The link between a small servo and a model jet's elevon. The datum is the centre of the hole in the servo arm.

- Servo arm: 1.6 mm thick, hole 1.25 mm. The link must stay in it without a separate fastener.
- Elevon end: a swivelling clamp with a 1.3 mm cross bore and a set screw. Its centre is 70.2 mm away along the link and 3.4 mm to the side of the arm's middle plane.
- Length must be adjustable at the clamp by a few millimetres.
- Force: 4.9 N in compression with the elevon fully up at 35 m/s.
- The arm swings 48° one way and 38° the other; the link must turn freely in its hole.
- It runs in the open under the wing, over damp grass.
- Two per aircraft, 200 a year.

The two holes point to 1.2 mm wire, which leaves 0.05 mm of play in the arm. Compression decides whether that is stiff enough. Over 70.2 mm the wire buckles at π² x 193,000 x 0.102 / 70.2² = 39 N, eight times the load.

A Z-bend holds it in the arm without a fastener. The crossing piece is 6.8 mm between centrelines, and each bend has a centreline radius of 2.4 mm. That leaves 2.0 mm straight, enough to turn in a 1.6 mm arm. The inside radius is 1.8 mm, or 1.5 wire diameters. A 5 mm tail keeps the bend from slipping out.

The 3.4 mm side step bends the wire with 4.9 x 3.4 = 17 N·mm, about 98 MPa, which spring steel bears easily. I choose stainless 301 because the wire is exposed to wet grass. The straight end runs 7 mm past the clamp's centre for adjustment.

The model, in build123d:

```python
"""Pushrod. Its origin is the middle of the Z-bend, in the servo arm's hole."""

import math
from build123d import *

Y_HINGE = 58
HORN = 19
Y_SERVO = 128
Z_SERVO = -0.5
ARM = 13
ROD_D, ROD_BEND, ROD_OFFSET, ROD_TAIL, ROD_SPARE = 1.2, 2.4, 3.4, 5, 7  # the bend's inside radius is 1.5 wire diameters
AHEAD = (0, 1, 0)
Z_ARM = Z_SERVO - ARM
ROD_REACH = math.hypot(Y_SERVO - Y_HINGE, HORN + Z_ARM)

with BuildPart() as pushrod:
    with BuildLine() as path:
        FilletPolyline((ROD_OFFSET, -ROD_REACH - ROD_SPARE), (ROD_OFFSET, 0), (-ROD_OFFSET, 0), (-ROD_OFFSET, ROD_TAIL), radius=ROD_BEND)
    with BuildSketch(Plane((ROD_OFFSET, -ROD_REACH - ROD_SPARE, 0), z_dir=AHEAD)):
        Circle(ROD_D / 2)
    sweep(path=path.line)

result = pushrod.part
```
